The cover closes the cylinder of a pneumatic gripper and stops its piston. Millimetres from the base plane (Z) and piston axis; front is +Y.
- Housing: recess 45.8 × 40 × 2.5 deep, bore 31 above it, M3 threads at (±17, ±14.5). The outside must lie flush with the base, which bolts to a machine.
- Piston: skirt 27.4 across, flat underside stopping at Z2.8; a wider land begins at Z9.3.
- Opening air enters through the bore's wall between Z7.3 and Z9.3, and must get under the resting piston.
- Air passages at (±20, 0) continue through the cover and take M2.5 plugs. Round each, a 3 × 1 O-ring sunk in the recess's floor seals against the cover's flat inner face, out to 5 across.
- Round 4 mm switches slide in from below at X±3.5, Y18.1.
- Loads at 8 bar: 720 N from the piston, or 604 N of air.
- Airtight; 1,500 a year.

A plate 45.5 × 40 × 2.5 fills the recess, and a spigot 30.9 across enters the bore with the seal. The spigot ends at Z6.2, 1.1 below the air inlet.

The piston dips into a dish 27.8 across and lands on its floor at Z2.8. A round hollow and a cross slot, both 0.4 deep, lead air under it; otherwise the piston would cover most of its own working area.

The seal groove, 1.4 wide for a 1 mm ring, leaves 0.8 of wall to the dish.

Four countersunk M3 screws carry 720 / 4 = 180 N each. Their heads are 1.86 deep and lie within the 2.5 plate. A notch 11.5 × 4.3 at the front edge lets the switches in.

The spigot on one face and the countersinks on the other suit milling from 6061-T6 flat bar in two set-ups, then anodising.

The part in CadQuery (millimetres):

```python
"""Base cover."""

import cadquery as cq

THICK = 40
LEAD_IN = 0.3
FRONT = THICK / 2
BORE = 31
PORT_X = 20
BASE_PORT = 2.5
BASE_L = 45.5
BASE_T = 2.5
NOTCH_W, NOTCH_DEPTH, NOTCH_R = 11.5, 4.3, 2
SPIGOT_Z, SPIGOT_PLAY, SPIGOT_RING_Z = 6.2, 0.1, 4.7
SPIGOT_CORD_DEPTH = 0.8
SPIGOT_GROOVE = 1.4
DISH_D, PISTON_Z = 27.8, 2.8  # the piston dips into the spigot and stops on its floor
AIR_WAY_D, AIR_WAY_W, AIR_WAY_L, AIR_WAY_DEPTH = 20, 4, 27.4, 0.4  # lets the air under the piston
BASE_SCREW = 3
BASE_SCREW_X = 17
BASE_SCREW_Y = 14.5
CLEARANCE = {2.5: 2.9, 3: 3.4, 5: 5.5}
SUNK_HEAD_D = 6.72


def pair(x, y):
    return [(x, y), (-x, y)]


RISERS = pair(PORT_X, 0)


def ring_groove(z, inner, outer, width):
    return (
        cq.Workplane("XY", origin=(0, 0, z))
        .circle(outer / 2)
        .circle(inner / 2)
        .extrude(width / 2, both=True)
    )


SPIGOT_D = BORE - SPIGOT_PLAY
BASE_SINK_D = SUNK_HEAD_D + 0.2

# lets the switches into their slots
notch = (
    cq.Workplane("XY", origin=(0, FRONT, 0))
    .rect(NOTCH_W, 2 * NOTCH_DEPTH)
    .extrude(BASE_T)
    .edges("|Z")
    .fillet(NOTCH_R)
)
spigot = cq.Workplane("XY").circle(SPIGOT_D / 2).extrude(SPIGOT_Z)
dish = cq.Workplane("XY", origin=(0, 0, PISTON_Z)).circle(DISH_D / 2).extrude(SPIGOT_Z - PISTON_Z)

cover = (
    cq.Workplane("XY")
    .rect(BASE_L, THICK)
    .extrude(BASE_T)
    .cut(notch)
    .union(spigot)
    .cut(dish)
    .faces(">Z")
    .edges()
    .chamfer(LEAD_IN)
    .cut(ring_groove(SPIGOT_RING_Z, BORE - 2 * SPIGOT_CORD_DEPTH, BORE, SPIGOT_GROOVE))
)

air_way = (
    cq.Workplane("XY", origin=(0, 0, PISTON_Z))
    .circle(AIR_WAY_D / 2)
    .extrude(-AIR_WAY_DEPTH)
    .union(
        cq.Workplane("XY", origin=(0, 0, PISTON_Z))
        .slot2D(AIR_WAY_L, AIR_WAY_W)
        .extrude(-AIR_WAY_DEPTH)
    )
)
ports = cq.Workplane("XY").pushPoints(RISERS).circle(BASE_PORT / 2).extrude(BASE_T)

cover = (
    cover.cut(air_way)
    .cut(ports)
    .faces("<Z")
    .workplane(origin=(0, 0, 0))
    .rarray(2 * BASE_SCREW_X, 2 * BASE_SCREW_Y, 2, 2)
    .cskHole(CLEARANCE[BASE_SCREW], BASE_SINK_D, 90)
)

result = cover
```
